The right wing of a drone ends in an open shell, and this part closes it and carries the green navigation light. 100 a year.

Datum is the trailing edge and chord plane at the wing's end: u forward, w up, y outboard from the aircraft's centre, in mm. The section is NACA 3413 with a chord of 274, thickened evenly from the nose to a blunt trailing edge of 1.2. The two skins, 0.5 thick, stop at y 1,896.9. Their last rib is at y 1,824, so nothing else holds them in shape beyond it. The finished wing ends at y 1,900, without the light.

The light weighs 21 g and is bonded flat on the end. Its round spigot, 8 in diameter and 6 long, points inboard at u 178, w 4, with the lead inside. Expect knocks in handling, rain and strong sun. The outside must follow the wing without a step.

The skins have no rib for their last 73 mm, so the tip must do more than cover the hole. I give it a 3 mm end plate that follows the wing's section, and behind that a plug that reaches 8 mm into the shell. The plug lies 0.6 mm inside the wing's surface, so the skins slip over it, bond with a 0.1 mm glue line and finish flush with the plate.

The plug is hollow with a 1.8 mm wall, except near the trailing edge, where the section is thin and stays solid. That keeps weight off the end of the wing.

The light's spigot goes through an 8.2 mm hole in the plate, and its lead passes into the hollow.

A curved, hollow piece at 100 a year doesn't pay for a mould. I sinter it in PA12, which takes knocks without cracking, and paint it against the sun.

The part in build123d (millimetres):

```python
"""Right tip. x is u and z is w; y runs to the left, so this tip lies at negative y."""

import math
from functools import cache
from build123d import *

BOND = 0.1
HALF_SPAN = 1900
WING_ROOT = 160
ROOT_CHORD, TIP_CHORD = 389, 274
WING_THICK = 0.13
WING_CAMBER = 0.03
TE_HALF = 0.6
SKIN = 0.5  # thickness of the wing's skins
TIP_PLATE = 3
TIP_PLUG = 8
LIGHT = (178, 4)
CUT = Mode.SUBTRACT


def rod(start, way, d, length):
    return Solid.make_cylinder(d / 2, length, Plane(start, z_dir=way))


def height(u, chord, thick, camber, face):
    """The upper (1) or lower (-1) face of a NACA four-digit section, u ahead of its blunt trailing edge."""
    s = min(max(1 - u / chord, 0), 1.05)
    half = 5 * thick * (0.2969 * math.sqrt(s) - 0.126 * s - 0.3516 * s ** 2 + 0.2843 * s ** 3 - 0.1036 * s ** 4)
    mean = camber * (s * (0.8 - s) / 0.16 if s < 0.4 else (0.2 + 0.8 * s - s * s) / 0.36)
    return chord * (mean + face * half) + face * TE_HALF * s


def foil(chord, thick, camber, face, inset=0, start=0, count=24):
    """Points of one face from u = start to the nose, inset along the normal."""
    points = []
    for k in range(count):
        u = start + (chord - start) * math.sin(math.pi / 2 * k / count)
        rate = (height(u + 0.01, chord, thick, camber, face) - height(u - 0.01, chord, thick, camber, face)) / 0.02
        lean = face * inset / math.hypot(1, rate)
        points.append((u + lean * rate, height(u, chord, thick, camber, face) - lean))
    return points + [(chord - inset, 0)]


def chord_at(y):
    return ROOT_CHORD + (TIP_CHORD - ROOT_CHORD) * max(abs(y) - WING_ROOT, 0) / (HALF_SPAN - WING_ROOT)


def wing_foil(y):
    return chord_at(y), WING_THICK, WING_CAMBER


def foil_edge(points, plane):
    return Edge.make_spline([plane.from_local_coords(p) for p in points], parameters=list(range(len(points))))


def outline(upper, lower, plane=Plane.XY):
    """A closed aerofoil from the points of its two faces."""
    top, bottom = foil_edge(upper, plane), foil_edge(lower, plane)
    return Wire([top, bottom, Edge.make_line(top @ 0, bottom @ 0)])


def wing_section(y, inset=0, start=0, plane=None):
    return outline(*(foil(*wing_foil(y), face, inset, start) for face in (1, -1)), plane or Plane.XZ.offset(-y))


def wing_body(stations, inset=0, start=0):
    return Solid.make_loft([wing_section(y, inset, start) for y in stations], ruled=True)


@cache
def wing_tip(side):
    y = HALF_SPAN - TIP_PLATE
    with BuildPart() as tip:
        add(wing_body((y, HALF_SPAN)))
        add(wing_body((y - TIP_PLUG, y + 1), SKIN + BOND, 14))
        add(wing_body((y - TIP_PLUG - 1, y), SKIN + BOND + 1.8, 34), mode=CUT)
        add(rod((LIGHT[0], y - 1, LIGHT[1]), (0, 1, 0), 8.2, 5), mode=CUT)  # the light's spigot
        if side < 0:
            mirror(about=Plane.XZ, mode=Mode.REPLACE)
    return tip.part


result = wing_tip(-1)
```
